Inside a robot's hollow forearm, the wrist's cables twist by ±300° as the forearm rolls. Other lines wind round them and must not chafe on them. We want a smooth way that keeps the two apart, on the roll axis.

Distances run forward from the elbow axis. The wrist's cables form a bundle 15 mm across. They enter at −412 through a bushing in the rear cap and are clamped again beyond 900. The outer lines, a bundle 19 across, leave the forearm sideways at 415. The narrowest place is a gear's bore, 84 across, behind −200.

Two clamps hold the part, at 380 and 701, and close on 32 mm. Nothing can hold it further back, since the outer lines turn there. The forearm carries it round; only cables load it, with about 1 kg a metre. 600 a year.

Only the front can be clamped, so the rear 775 mm stick out freely, and the part has to be light and stiff. A drawn aluminium tube of 32 × 2 mm is both. It weighs 0.5 kg a metre, and with the cables in it the free end sags by less than 1 mm, apart from what the clamps give.

It needs no more work than two saw cuts. The drawn bore is smooth as it comes, and at 28 mm it leaves the 15 mm bundle free to twist. Outside, the gear's 84 mm bore leaves 26 mm all round for the 19 mm lines.

The tube runs from −395 to 730, 1,125 mm in all. Its rear end stops 17 mm short of the cap's bushing, so the cables pass almost straight from one into the other. The front end stands 29 mm beyond the second clamp. Both sawn ends get bought edge bushings, because the cables move there.

CAD program (CadQuery, mm):

```python
"""Guide tube."""

import cadquery as cq

GUIDE_TUBE = (-395, 730)
GUIDE_TUBE_WALL = 2
BUNDLES = {"guide": 32}  # diameters that the clamps close on

r = BUNDLES["guide"] / 2
start, end = GUIDE_TUBE

result = (
    cq.Workplane("XY", origin=(0, 0, start))
    .circle(r)
    .circle(r - GUIDE_TUBE_WALL)
    .extrude(end - start)
)
```
